Please design the plate that lines up motor, gears and position sensor in a steering servo; 20,000 a year. It sits in a 38 x 18.5 mm rebate, 1.3 deep, with 2 mm radius posts at x ±17.9, y ±8.1. Its seat is z 0; a cover clamps its edge at z 3. Below the seat the case is open from x -0.9 to 18.5 and y ±8.75, but for 3 mm radius posts on the same centres and, at x 12.4, a rib on each side, 1.6 mm wide and 0.75 deep.

- x -10.6: motor face at z 0, 5 mm spigot 0.8 high, M1.6 screws at y ±5.5, 3.85 mm pinion up to z 3.4. A gear hub, 7.6 mm inside, turns round this axis above z 3.5.
- x -1.6: a 15.3 mm wheel at z 1.7 to 3.2 meshes with that pinion.
- Bushes 3.4 mm across, 1.3 long: top faces of their seats at z 1.4 (x -1.6) and 6.1 (x -10.6).
- x 9.4: bearing 6 x 10 x 3 from z 3.65, carrying 217 N. Below it the sensor, 10.5 mm across, face at z -1.5, ears that bear at z -6, their screws 7.1 mm either side along x, 3 mm shaft upward.
- A 2.4 mm lug, 8.6 mm radius, z 3.65 to 5.4, must stop 90° either side of +x.

So many seats at different heights call for a moulding, in PA6-GF30 for stiffness. Moulded positions alone would be too loose for fine gears, so both bush seats and the bearing's spigot are milled in one set-up from the motor's 5.02 mm pilot bore.

The plate is 1.4 mm thick with a 0.9 mm rim up to the cover, and a 1.5 mm sole thickens it under the output. A 7 mm hood rises over the motor pinion to carry the upper bush inside the turning hub. Its window lets the wheel in, and opens downward so that the mould can form it.

The bearing presses on a hollow 6.01 mm spigot, through which the sensor's shaft passes. At the plate, 217 N x 3.75 mm on a 6.25 mm tube gives at most 37 MPa, before counting the plinth round it. Two ribs, tied to that plinth, stop the lug. A collar underneath centres the sensor, and two bosses take its screws.

The model, in CadQuery:

```python
"""Deck. Its seat, z 0 in the brief, is at z 21.7 here; x and y are the same."""

from math import radians, sqrt, tan
import cadquery as cq

UPPER_SEAM = 23
DRAFT = 1
CORNER_R = 0.3
SCREW_X = 17.9
SCREW_Y = 8.1
ROOM_L, ROOM_W, ROOM_R, POST_R = 38, 18.5, 1.2, 2  # the register that the four case pieces share
REBATE, REGISTER_PLAY, LEAD_IN = 1.3, 0.1, 0.3
OUTPUT_X = 9.4
CENTRE_X = OUTPUT_X - 11  # pin of the first and third gear
MOTOR_X = CENTRE_X - 9  # motor, and pin of the second gear
FINE_FACE = 1.5
END_FLOAT, RUNNING_GAP = 0.15, 0.2  # a gear that rises by its float still clears its neighbour by the gap
WHEEL_GAP = END_FLOAT + RUNNING_GAP
BUSH_D = 3.4
BUSH_L = 1.3
FLANGE_T = 0.3
DECK_Z, DECK_T, RIM_T, RIM_TOP = UPPER_SEAM - REBATE, 1.4, 0.9, 24.7
DECK_TOP = DECK_Z + DECK_T
SOLE_T, SOLE_X = 1.5, 0.5  # a sole thickens the deck under the output
DECK_REAR = ROOM_L / 2 - 0.2  # set back from the register, where the gate is trimmed
FIRST_Z = DECK_TOP + FLANGE_T
SECOND_Z = FIRST_Z + FINE_FACE + WHEEL_GAP
OUTPUT_Z = SECOND_Z + FINE_FACE + WHEEL_GAP
HOOD_D, HOOD_BORE, HOOD_ROOF, HOOD_TOP, WINDOW_R, WHEEL_GATE_R = 7, 4.6, 25.3, 27.8, 8.05, 4.1
POCKET = BUSH_L + 0.1
LOWER_BEARING = (6, 10, 3)
LOWER_Z = SECOND_Z + 0.1
LOWER_TOP = LOWER_Z + LOWER_BEARING[2]
SPIGOT_D = LOWER_BEARING[0] + 0.01
STOP_W = 2.4
STOP_RIB_L = 4.8
STOP_RIB_T = 2
STOP_RIB_Y = 7.45
TIE_T = 1.4
STOP_TOP = OUTPUT_Z - WHEEL_GAP
SPIGOT_FOOT_D, SHOULDER_D, PLINTH_D, PLINTH_TOP = 6.25, 7, 8.2, LOWER_Z - 0.4
MOTOR_PILOT_D = 5
MOTOR_PILOT_L = 0.8
MOTOR_PILOT_PLAY = 0.02
MOTOR_SCREW_D = 1.6
MOTOR_SCREW_Y = 5.5
POT_D = 10.5
POT_H = 4.5
POT_SHAFT_D = 3
POT_SCREW_L = 6
POT_SCREW_X = 7.1
POT_BOSS_D = 3.5
POT_PILOT_D = 1.35
POT_Z, POT_PLAY, POT_COLLAR_T, POT_COLLAR_H = DECK_Z - SOLE_T, 0.06, 1, 1.2
POCKET_INSET = 0.5
POCKET_POST_R = 3
LEDGE_X = 12.4
LEDGE_SIZE = (1.6, 0.75)


def level(z, x=0):
    return cq.Workplane("XY", origin=(x, 0, z))


def edges_at(part, z):
    return part.edges().filter(lambda e: all(abs(e.positionAt(t).z - z) < 1e-4 for t in (0, 0.5, 1)))


def cone(x, z, r1, r2, height):
    return cq.Workplane(obj=cq.Solid.makeCone(r1, r2, height, cq.Vector(x, 0, z)))


def drafted(x, z, r, height, taper):
    """A round boss or core that narrows upward by the taper angle."""
    return cone(x, z, r, r - height * tan(radians(taper)), height)


def room(z, height, inset=0.0, post_r=None):
    """The inside of the case: a rectangle that dodges the four screw posts."""
    x, y = ROOM_L / 2 - inset, ROOM_W / 2 - inset
    r = post_r or POST_R + inset
    post_x = SCREW_X - sqrt(r**2 - (y - SCREW_Y) ** 2)
    post_y = SCREW_Y - sqrt(r**2 - (x - SCREW_X) ** 2)
    mid_x, mid_y = SCREW_X - r / sqrt(2), SCREW_Y - r / sqrt(2)
    return (
        level(z)
        .moveTo(post_x, y)
        .threePointArc((mid_x, mid_y), (x, post_y))
        .lineTo(x, -post_y)
        .threePointArc((mid_x, -mid_y), (post_x, -y))
        .lineTo(-post_x, -y)
        .threePointArc((-mid_x, -mid_y), (-x, -post_y))
        .lineTo(-x, post_y)
        .threePointArc((-mid_x, mid_y), (-post_x, y))
        .close()
        .extrude(height)
        .edges("|Z")
        .fillet(max(ROOM_R - inset, 0.5))
    )


def deck_window():
    """Where the first wheel reaches the motor pinion; it is open downward so that the mould can form it."""
    height = HOOD_ROOF - DECK_Z
    return drafted(MOTOR_X, DECK_Z, HOOD_D / 2 + 0.25, height, 3.2).intersect(
        drafted(CENTRE_X, DECK_Z, WINDOW_R + 0.05, height, DRAFT)
    )


def make_deck():
    """Carries motor, potentiometer, both gear pins and the lower bearing."""
    block = cq.Workplane("XY").box(ROOM_L, ROOM_W, 2 * HOOD_TOP)
    deck = (
        room(DECK_Z, RIM_TOP - DECK_Z, REGISTER_PLAY)
        .intersect(block.translate((DECK_REAR - ROOM_L / 2, 0, 0)))
        .cut(room(DECK_TOP, RIM_TOP - DECK_TOP, REGISTER_PLAY + RIM_T))
    )
    deck = edges_at(deck, DECK_TOP).fillet(CORNER_R)

    ledge_y = ROOM_W / 2 - POCKET_INSET
    ledges = (
        level(POT_Z)
        .pushPoints([(LEDGE_X, -ledge_y), (LEDGE_X, ledge_y)])
        .rect(LEDGE_SIZE[0] + 0.6, 2 * LEDGE_SIZE[1] + 0.4)
        .extrude(SOLE_T)
        .edges("|Z")
        .fillet(0.7)
    )
    sole = (
        room(POT_Z, SOLE_T, POCKET_INSET + 0.2, POCKET_POST_R + 0.2)
        .intersect(block.translate((SOLE_X + ROOM_L / 2, 0, 0)))
        .cut(ledges)
    )
    deck = deck.union(sole)

    # the pedestal's plinth, tied to two stop ribs, all clear of the first wheel
    stop_x = OUTPUT_X - STOP_W / 2
    tie = level(DECK_TOP, stop_x - TIE_T / 2).rect(TIE_T, 2 * STOP_RIB_Y).extrude(PLINTH_TOP - DECK_TOP)
    plinth = level(DECK_TOP, OUTPUT_X).circle(PLINTH_D / 2).extrude(PLINTH_TOP - DECK_TOP)
    shoulder = level(PLINTH_TOP, OUTPUT_X).circle(SHOULDER_D / 2).extrude(LOWER_Z - PLINTH_TOP)
    wheel = level(DECK_TOP, CENTRE_X).circle(WINDOW_R).extrude(LOWER_Z - DECK_TOP)
    ribs = (
        level(DECK_TOP, stop_x - STOP_RIB_L / 2)
        .pushPoints([(0, -STOP_RIB_Y), (0, STOP_RIB_Y)])
        .rect(STOP_RIB_L, STOP_RIB_T)
        .extrude(STOP_TOP - DECK_TOP)
    )
    deck = deck.union(plinth.union(tie).union(shoulder).cut(wheel)).union(ribs)

    # hollow pedestal for the lower bearing, with a shoulder for its inner ring
    deck = deck.union(level(DECK_TOP, OUTPUT_X).circle(SPIGOT_FOOT_D / 2).extrude(LOWER_Z - DECK_TOP))
    deck = deck.union(level(DECK_TOP, OUTPUT_X).circle(SPIGOT_D / 2).extrude(LOWER_TOP - DECK_TOP))
    deck = edges_at(deck, LOWER_TOP).chamfer(LEAD_IN)
    deck = deck.cut(drafted(OUTPUT_X, POT_Z, POT_SHAFT_D / 2 + 0.2, LOWER_TOP - POT_Z, 0.6))

    # hood over the motor pinion, which carries the second gear's pin
    deck = (
        deck.union(drafted(MOTOR_X, DECK_TOP, HOOD_D / 2, HOOD_TOP - DECK_TOP, DRAFT))
        .cut(level(DECK_Z, MOTOR_X).circle((MOTOR_PILOT_D + MOTOR_PILOT_PLAY) / 2).extrude(MOTOR_PILOT_L + 0.2))
        .cut(cone(MOTOR_X, DECK_Z, HOOD_BORE / 2, HOOD_BORE / 2 - 0.1, HOOD_ROOF - DECK_Z))
        .cut(deck_window())
    )
    # room for the gate's scar on the first wheel
    deck = deck.cut(
        level(DECK_TOP, CENTRE_X).circle(WHEEL_GATE_R + 0.8).circle(WHEEL_GATE_R - 0.8).extrude(-FLANGE_T)
    )
    for x, z in ((MOTOR_X, HOOD_TOP), (CENTRE_X, DECK_TOP)):
        deck = deck.cut(level(z, x).circle(BUSH_D / 2).extrude(-POCKET))
    deck = deck.cut(
        level(DECK_TOP, MOTOR_X)
        .pushPoints([(0, -MOTOR_SCREW_Y), (0, MOTOR_SCREW_Y)])
        .circle(MOTOR_SCREW_D / 2 + 0.15)
        .extrude(-DECK_T)
    )

    # a collar that centres the potentiometer, and the bosses for its ears
    bore, low = POT_D + POT_PLAY, POT_Z - POT_COLLAR_H
    outside = bore + 2 * POT_COLLAR_T
    collar = (
        cq.Workplane("XZ", origin=(OUTPUT_X, 0, 0))
        .polyline(
            [
                (bore / 2, POT_Z),
                (bore / 2, low + LEAD_IN),
                (bore / 2 + LEAD_IN, low),
                (outside / 2, low),
                (outside / 2, POT_Z),
            ]
        )
        .close()
        .revolve(360, (0, 0), (0, 1))
    )
    deck = deck.union(collar)
    for x in (OUTPUT_X - POT_SCREW_X, OUTPUT_X + POT_SCREW_X):
        deck = deck.union(cone(x, POT_Z - POT_H, POT_BOSS_D / 2 - 0.06, POT_BOSS_D / 2, POT_H))
        deck = deck.cut(level(POT_Z - POT_H, x).circle(POT_PILOT_D / 2).extrude(POT_SCREW_L))
    return deck


result = make_deck()
```
